In a radiator thermostat, a sensor's bellows drives the valve through this part. Heights run from the face on which the thermostat seats on the valve, at 20 °C.

The bellows is 10.4 mm inside. It opens through a plate at 44, and its closed end, which this part presses on, is at 75.4. The part moves 6 mm toward the valve and 4 mm away.

A coil spring, 7.2 mm outside, runs up the middle from a sleeve's floor at 14.9 to 73.8. It pushes with 93 N. The sleeve is 14.8 mm inside and 18.8 mm outside, open at 30, with four windows 5.8 mm wide, 90° apart. Their upper edges start at 27.7 and rise outward at 15°, and they run down past the sleeve's floor.

Hold the sleeve there against the spring for years. When the valve is shut, slide up to 10 mm further into it, at 140 N, and then stop on its floor. It works dry, at up to 50 °C. Quantity: 500,000 a year.

A load of 93 N that never lets go calls for low stress, because plastic creeps. The part is a moulded PA6-GF30 tube with a 0.95 mm wall. At its thin end it has 25 mm² of section, so the spring pulls it with less than 4 MPa.

Outside, it tapers from 10.1 to 9.4 mm, which clears the bellows and releases from the mould. The bore tapers too and guides the spring, with 0.14 mm a side at the top. A closed end, 1.6 mm thick, stands between the spring and the bellows.

Four arms, 5.4 mm wide at the root, reach down into the sleeve. Their barbs stand 0.9 mm proud and catch the windows' upper edges. The barbs' faces have the same 15° rake, so the load draws them outward and deeper in. The arms bear the highest stress: each carries 23 N, about 1.2 mm off the middle of its 5.2 x 1.3 mm section, which makes 19 MPa of bending and 3 MPa of pull. These 22 MPa are under a third of the plastic's strength when damp and warm. Slopes below the barbs let the arms snap into place. The tips end at 24.9, which is 10 mm above the sleeve's floor, and so form the stop.

CAD program (OpenSCAD, mm):

```openscad
// Push rod.

$fn = 96;

FIT = 0.1;
OVERTRAVEL = 10;  // the lowest setting takes 8.7 of it at 50 C
ROD_TOP = 75.4;
ROD_CAP = 1.6;
ROD_R = 5.05;
ROD_WALL = 0.95;
ROD_SHOULDER = 37.5;
ARM_ANGLES = [0:90:270];
ARM_W = 5.4;
ARM_R = 7.2;
ARM_T = 1.3;
BARB = 0.9;
CATCH_Z = 27.7;
SLEEVE_FLOOR = 14.9;
BARB_RAKE = 15;  // the load draws the hooks in
ARM_END = SLEEVE_FLOOR + OVERTRAVEL;
SEAM_R = 27.6;
eps = 0.01;

// What a draft or slope adds over a length.
function rise(length, degrees = 0.6) = length * tan(degrees);

// An (r, z) outline revolved about z: a ring.
module turned(points) {
    rotate_extrude() polygon(points);
}

// A radial bar along +x, so wide at z0, and narrowing toward z1.
module spoke(r0, r1, width, z0, z1, draft = 0.6) {
    narrow = width / 2 - rise(abs(z1 - z0), draft);
    translate([r0, 0, 0])
        rotate([90, 0, 90])
            linear_extrude(r1 - r0)
                polygon([[-width / 2, z0], [width / 2, z0], [narrow, z1], [-narrow, z1]]);
}

top = ROD_SHOULDER + ROD_CAP;
bore = ROD_R - ROD_WALL;
draft = rise(ROD_TOP - ROD_SHOULDER, 0.55);

module rod() {
    turned([
        [bore, ROD_SHOULDER],
        [ARM_R - FIT, ROD_SHOULDER],
        [ARM_R - 2 * FIT, top],
        [ROD_R + 0.6, top],
        [ROD_R, top + 0.6],
        [ROD_R - draft, ROD_TOP - 0.6],
        [ROD_R - draft - 0.6, ROD_TOP],
        [0, ROD_TOP],
        [0, ROD_TOP - ROD_CAP],
        [bore - draft, ROD_TOP - ROD_CAP],
    ]);
}

// Hooks that hold the sleeve against the spring; their tips end the overtravel
module finger() {
    intersection() {
        turned([
            [ARM_R - ARM_T - 0.15, ROD_SHOULDER],
            [ARM_R - ARM_T, ARM_END],
            [ARM_R - FIT, ARM_END],
            [ARM_R + BARB, CATCH_Z - 0.6],
            [ARM_R + BARB, CATCH_Z + rise(BARB, BARB_RAKE)],
            [ARM_R, CATCH_Z],
            [ARM_R - FIT, ROD_SHOULDER],
            // root sunk into the shoulder
            [ARM_R - 2 * FIT, ROD_SHOULDER + eps],
            [ARM_R - ARM_T - 0.15, ROD_SHOULDER + eps],
        ]);
        spoke(1, SEAM_R, ARM_W, ROD_SHOULDER + 2 * eps, ARM_END - eps);
    }
}

union() {
    rod();
    for (angle = ARM_ANGLES)
        rotate([0, 0, angle]) finger();
}
```
